A toy's gearbox steps a tiny motor down through four identical double gears, each reducing 3 to 1. Design that gear.

- Runs loose on a steel pin of 1.5 mm.
- Teeth: module 0.5, 20 degrees. Centres are 10.0 mm between pins. The motor pinion (8 teeth, shifted +0.4) sits 9.5 mm from the first pin.
- The last gear drives a 30-tooth wheel, 2 mm wide, shifted -0.4.
- Each stage lies 2.6 mm below the one before. Two gears share one pin, stacked at 5.2 mm.
- The first and third pins are 11.6 mm apart, and the small teeth of one gear must pass the large teeth of the other.
- Worst load: 2.9 N at the last mesh, with the motor stalled. Speed in normal running: up to 2,670 rpm.
- No lubrication after assembly.
- 400,000 a year.

Running dry on steel at 2,670 rpm points to acetal, and 400,000 identical pieces to moulding. The ratio and the 10 mm centres give 30 and 10 teeth.

Ten teeth at 20 degrees would be undercut, so I shift the pinion by +0.4 and the wheel by -0.4, which keeps the centres. The tips then stand at 3.15 and 7.8 mm. Between pins 11.6 mm apart that leaves about 0.65 mm.

The wheel is 2 mm wide and the pinion 3 mm long. Together they make 5.0 mm, with 0.2 mm free between two gears on a pin. The pinion covers the full width of the wheel 2.6 mm below. At 2.9 N its teeth see 2.9 / (2 × 0.5 × 0.3), about 10 MPa, which acetal carries easily.

The bore is 1.65 mm, with a chamfer at the pinion end to find the pin. A ring sunk 0.8 mm into the wheel's face takes the gates, so their stumps stay clear of the wheel that passes 0.6 mm above.

CAD program (CadQuery, mm):

```python
"""Compound gear."""

from math import acos, cos, degrees, pi, radians, sin, tan
import cadquery as cq


def polar(centre, radius, angle):
    return (centre[0] + radius * cos(radians(angle)), centre[1] + radius * sin(radians(angle)))


PIN_PLAY = 0.15  # running fit on the pin, on the diameter
LEAD = 0.3  # lead-in chamfers
BACKLASH = 0.18  # of the module, for each pair
FINE = 0.5
SHIFT = 0.4
PINION_TEETH = 10
GEAR_TEETH = 30
GEAR_WIDTH = 2
COMPOUND_LENGTH = 5
GEAR_SINK = 0.8
GEAR_CORING = [(3, 0), (5.7, 0), (5.5, -GEAR_SINK), (3.2, -GEAR_SINK)]
PIN_D = 1.5


def gear_outline(workplane, module, teeth, shift=0, addendum=1):
    """Involute teeth of 20 degrees; one tooth points along x."""
    pressure = radians(20)
    pitch = module * teeth / 2
    base, tip, root = pitch * cos(pressure), pitch + module * (addendum + shift), pitch - module * (1.25 - shift)
    foot = max(base, root)
    middle = (foot + tip) / 2

    def flank(radius, tooth, side):
        roll = acos(min(base / radius, 1))
        half = (pi / 2 + 2 * shift * tan(pressure) - BACKLASH / 2) / teeth + tan(pressure) - pressure - tan(roll) + roll
        return polar((0, 0), radius, 360 * tooth / teeth + side * degrees(half))

    rim = workplane.moveTo(*flank(root, 0, -1))
    for k in range(teeth):
        if k:
            rim = rim.lineTo(*flank(root, k, -1))
        if root < base:
            rim = rim.lineTo(*flank(foot, k, -1))
        rim = (
            rim.threePointArc(flank(middle, k, -1), flank(tip, k, -1))
            .lineTo(*flank(tip, k, 1))
            .threePointArc(flank(middle, k, 1), flank(foot, k, 1))
        )
        if root < base:
            rim = rim.lineTo(*flank(root, k, 1))
    return rim.close()


def turned(profile):
    """A profile of (radius, height) revolved about the z axis."""
    return cq.Workplane("XZ").polyline(profile).close().revolve(360, (0, 0), (0, 1))


def make_compound_gear():
    bore = PIN_D + PIN_PLAY
    mouth = (bore + 0.5) / 2
    gear = gear_outline(cq.Workplane("XY"), FINE, GEAR_TEETH, -SHIFT).extrude(-GEAR_WIDTH)
    pinion = gear_outline(
        cq.Workplane("XY").workplane(offset=-GEAR_WIDTH), FINE, PINION_TEETH, SHIFT, 0.9
    ).extrude(GEAR_WIDTH - COMPOUND_LENGTH)
    lead_in = [
        (0, -COMPOUND_LENGTH),
        (mouth, -COMPOUND_LENGTH),
        (mouth - LEAD, LEAD - COMPOUND_LENGTH),
        (0, LEAD - COMPOUND_LENGTH),
    ]
    return (
        gear.cut(turned(GEAR_CORING))
        .union(pinion)
        .cut(cq.Workplane("XY").circle(bore / 2).extrude(-COMPOUND_LENGTH))
        .cut(turned(lead_in))
    )


result = make_compound_gear()
```
